- Turning core of a robot-arm joint: takes the gear's torque to the output flange.
- Datum: its output end; all on one axis, mm.
- Output bearing's inner ring: 60 bore, 6 to 19. The flange (30 bore) clamps it from the front, with eight M5 on 46.
- Gear ring: seats at 27 with a 67 × 2 pilot, 85 outside, eight M4 on 75.
- Pins: flange and gear ring each have holes for two opposite 4 mm pins, on their screw circle and midway between screws. The pins are pressed into this part.
- Motor shaft's front bearing: 20 × 32 × 7, from 18 to 25, with a 1 mm wave washer ahead of it. The shaft starts at 15.3.
- Cable tube: 15 outside, 12 bore, starts at 2, bonded.
- Turns inside an 86 bore beyond 19.
- 200 Nm peak.
- 180 a year.

Five neighbours must share one axis, so this is turned from 6061 bar, with the seats for gear ring and shaft bearing cut in one setting.

The ring seat is 60 mm, with a 70 mm shoulder behind it. The front face stops 0.2 mm short of the ring, so the faces of hub and flange never touch and the M5 screws clamp the ring itself. At 200 Nm, a friction of 0.15 and about 32 mm radius, each needs some 5 kN. At the gear ring each M4 needs 4.4 kN. Both suit class 12.9 screws. Two pin holes in each joint face back up the friction.

The 85 mm rim runs with 0.5 mm clearance in its bore. The cable tube's seat is 15.02 mm, a gap for retaining compound, and nearly 13 mm long. It ends at a lip of 12 mm bore, which sets the tube's depth and protects the leads.

The model, in FreeCAD:

```python
"""Large output hub."""

import math
import FreeCAD as App
import Part
from FreeCAD import Vector

RING_T = 5
DRAW = 0.2  # clamp ring and flange stop so far short of housing and hub, so that their screws bear on the output bearing's rings
WASHER_ROOM = 1
WASHER_W = 2.4
SNAP_GROOVE = (1.3, 0.4)
CROSS_Z = RING_T + 1
screws = 8
cross = (60, 90, 13)
neck_d = 70
boss_d, flange, flange_pcd, flange_grip = 30, (5, 16), 46, 9
hub_end, pilot, pin = 27, (67, 2), (4, 12, 7)
spline, spline_screw, spline_pcd = (85, 10), (4, 16), 75
front = (20, 32, 7, 23.8)  # bore, outside, width, inner ring
tube_d = (15, 12)
cross_end = CROSS_Z + cross[2]
front_z = hub_end - pilot[1] - front[2]
shaft_start = front_z - SNAP_GROOVE[0] - 1.4
PITCH = {4: 0.7, 5: 0.8}
FIT = 0.05
PRESS = 0.02
PIN_COLLAR, PIN_COLLAR_T, PIN_COLLAR_PLAY = 5, 1, 0.2  # its collar lies in a counterbore under the piece that it locates, so it can't work out
SLIP = 0.012  # what an H7 seat is over a bearing that slides in it
BOND = 0.02  # what a bore is over its shaft where retaining compound holds it


def turned(points):
    """The solid that the corners (radius, z) sweep around the z axis."""
    corners = [Vector(r, 0, z) for r, z in points]
    face = Part.Face(Part.makePolygon(corners + corners[:1]))
    return face.revolve(Vector(0, 0, 0), Vector(0, 0, 1), 360)


def holes(places, side, depth, core=0):
    """Like holes. Each place lies at a mouth, with its z out of the metal. A core is the radius of a blind hole's drill."""
    tip = depth + core * math.tan(math.radians(31))
    bit = turned([(0, 0.2), *side, (0, -tip)])
    return [bit.transformed(place.toMatrix()) for place in places]


def tapped(places, m, depth, blind=False):
    side = [(m / 2, 0.2), (m / 2, -depth)]
    if not blind:
        return holes(places, side, depth)
    core = round(m - PITCH[m] + 0.001, 1) / 2
    drill_depth = depth + round(1.5 * PITCH[m] + 0.3, 1)
    return holes(places, side + [(core, -depth), (core, -drill_depth)], drill_depth, core)


def pin_seats(places, d, depth, blind=False):
    r, counterbore, seat = (d - PRESS) / 2, (PIN_COLLAR + PIN_COLLAR_PLAY) / 2, PIN_COLLAR_T + PIN_COLLAR_PLAY
    side = [(counterbore, 0.2), (counterbore, -seat), (r, -seat), (r, -depth)]
    if not blind:
        return holes(places, side, depth)
    core = round(d - PRESS - 0.2, 1) / 2
    drill_depth = depth + 0.7
    return holes(places, side + [(core, -depth), (core, -drill_depth)], drill_depth, core)


def bolt_circle(pcd, count, z, start=0, under=False):
    mouth = App.Placement(Vector(pcd / 2, 0, z), App.Rotation(Vector(1, 0, 0), 180 if under else 0))
    return [App.Placement(Vector(0, 0, 0), App.Rotation(Vector(0, 0, 1), start + 360 * k / count)) * mouth for k in range(count)]


def outline(points):
    """The corners (u, v) of a profile. A third number chamfers that corner."""
    corners = []
    for k, p in enumerate(points):
        corner = Vector(p[0], p[1], 0)
        if len(p) == 2:
            corners.append((corner.x, corner.y))
            continue
        for other in (points[k - 1], points[(k + 1) % len(points)]):
            along = Vector(other[0], other[1], 0) - corner
            cut = corner + along * (p[2] / along.Length)
            corners.append((cut.x, cut.y))
    return corners


TUBE_START = 2
half = 180 / screws
thread = round(flange[1] - flange_grip + 1.5 * PITCH[flange[0]] + 0.1, 1)
flange_taps = tapped(bolt_circle(flange_pcd, screws, CROSS_Z + DRAW, 0, True), flange[0], thread, True)
flange_pin_seats = pin_seats(bolt_circle(flange_pcd, 2, CROSS_Z + DRAW, half, True), pin[0], pin[2], True)
spline_taps = tapped(bolt_circle(spline_pcd, screws, hub_end, half), spline_screw[0], hub_end - cross_end)
spline_pin_seats = pin_seats(bolt_circle(spline_pcd, 2, hub_end), pin[0], hub_end - cross_end)

boss, seat, rim = (boss_d - FIT) / 2, cross[0] / 2, spline[0] / 2
bearing, floor, tube = (front[1] + SLIP) / 2, hub_end - pilot[1], (tube_d[0] + BOND) / 2
washer, shoulder, recess = front_z - WASHER_ROOM, bearing - WASHER_W - 0.1, shaft_start - 0.6
hub = turned(outline([
    (tube_d[1] / 2, 0, 0.8), (boss, 0, 0.5), (boss, CROSS_Z + DRAW), (seat, CROSS_Z + DRAW, 0.5), (seat, cross_end), (neck_d / 2, cross_end), (neck_d / 2, cross_end + 1),
    (rim, cross_end + 1, 0.3), (rim, hub_end, 0.3), (pilot[0] / 2, hub_end, 0.3), (pilot[0] / 2, floor), (bearing, floor, 0.4), (bearing, washer),
    (shoulder, washer), (shoulder, recess), (tube, recess, 0.4), (tube, TUBE_START), (tube_d[1] / 2, TUBE_START)]))
hub = hub.cut(flange_taps + flange_pin_seats + spline_taps + spline_pin_seats)

result = hub
Part.show(result)
```
